A student robot rolls on four rubber-tyred wheels, each pressed on a steel hub. Design the metal wheel between tyre and hub. Axial positions are from the middle of the tread, outboard positive.

- Hub: a knurled spigot, 10.03 mm across before knurling, runs from -1.5 to +6 mm. Its 16 mm shoulder bears on the wheel at -1.5 mm, and its body reaches inboard to -12.5 mm.
- Tyre: 13 mm wide, 88 mm bore before it is stretched on, with an inner rib 5.6 mm wide and 0.8 mm high at the middle. It needs a seat 1 mm larger than its bore.
- A screwdriver reaches the hub radially at -9 mm; keep everything outboard of -7.5 mm.
- Loads: 17 N of weight, 2.5 N m of torque, and 35 N sideways at the tread, 47.5 mm from the axis.
- Mass: 80 g at most.
- Dry indoor use, 2,000 a year.

At 2,000 a year I turn the wheel from 6061-T6 bar and avoid a casting die. The inner side is a plain dish, open to the lathe tool, and its floor at -1.5 mm is the hub's seat. The outer recess is milled in the same set-up as the web holes. The wheel is then anodised black.

The rim is 89 mm across and 5 mm thick, with a groove 6 mm wide and 1 mm deep that takes the tyre's rib with 0.2 mm of play. A 3 mm web joins it to a 15 mm boss, which gives the 10 H7 bore 7.5 mm of length. A 0.5 mm chamfer leads the spigot in.

With a solid web the wheel would weigh about 82 g. Five 20 mm holes bring it to about 70 g and leave spokes 8.2 mm wide. If one spoke took the whole side load, 35 x 28.1 / 12.3 gives 80 MPa at its narrowest point, 19.4 mm from the axis, far below yield.

The model, in FreeCAD:

```python
"""Wheel. Rim, web and boss in one; the inner side is a plain dish, on whose floor the hub seats."""

import math

import FreeCAD as App
import Part
from FreeCAD import Vector

WHEEL_W, RIM_D, RIM_BORE, WEB_T, WEB_FILLET = 13, 89, 79, 3, 1
WEB_HOLES, WEB_HOLE_D, WEB_HOLE_CIRCLE = 5, 20, 48
NOSE_D, NOSE_SINK = 15, 0.5  # the boss on the outer side
SPIGOT_D = 10  # 10 H7
SPIGOT_CHAMFER = 0.5
EDGE_BREAK = 0.3
NOSE_END = WHEEL_W / 2 - NOSE_SINK
GROOVE_W, GROOVE_DEPTH = 6, 1  # keeps the tyre from walking off

face, web = WHEEL_W / 2, WEB_T / 2
rim_r, bore_r, nose_r, spigot_r = RIM_D / 2, RIM_BORE / 2, NOSE_D / 2, SPIGOT_D / 2

# Half section as (radius, z), with the chamfers drawn in
section = [
    (spigot_r, -web + SPIGOT_CHAMFER),
    (spigot_r, NOSE_END),
    (nose_r - EDGE_BREAK, NOSE_END),
    (nose_r, NOSE_END - EDGE_BREAK),
    (nose_r, web),
    (bore_r, web),
    (bore_r, face - EDGE_BREAK),
    (bore_r + EDGE_BREAK, face),
    (rim_r - EDGE_BREAK, face),
    (rim_r, face - EDGE_BREAK),
    (rim_r, GROOVE_W / 2),
    (rim_r - GROOVE_DEPTH, GROOVE_W / 2),
    (rim_r - GROOVE_DEPTH, -GROOVE_W / 2),
    (rim_r, -GROOVE_W / 2),
    (rim_r, -face + EDGE_BREAK),
    (rim_r - EDGE_BREAK, -face),
    (bore_r + EDGE_BREAK, -face),
    (bore_r, -face + EDGE_BREAK),
    (bore_r, -web),
    (spigot_r + SPIGOT_CHAMFER, -web),
]
points = [Vector(r, 0, z) for r, z in section]
profile = Part.Face(Part.makePolygon(points + points[:1]))
wheel = profile.revolve(Vector(0, 0, 0), Vector(0, 0, 1), 360)

# The corners where the web meets the rim and the boss
web_edges = [
    e for e in wheel.Edges
    if isinstance(e.Curve, Part.Circle)
    and abs(abs(e.CenterOfMass.z) - web) < 1e-4
    and e.Curve.Radius > nose_r - 1e-4
]
wheel = wheel.makeFillet(WEB_FILLET, web_edges)

holes = []
for i in range(WEB_HOLES):
    angle = 2 * math.pi * i / WEB_HOLES
    x = WEB_HOLE_CIRCLE / 2 * math.cos(angle)
    y = WEB_HOLE_CIRCLE / 2 * math.sin(angle)
    holes.append(Part.makeCylinder(WEB_HOLE_D / 2, WHEEL_W, Vector(x, y, -face)))

result = wheel.cut(holes)
Part.show(result)
```
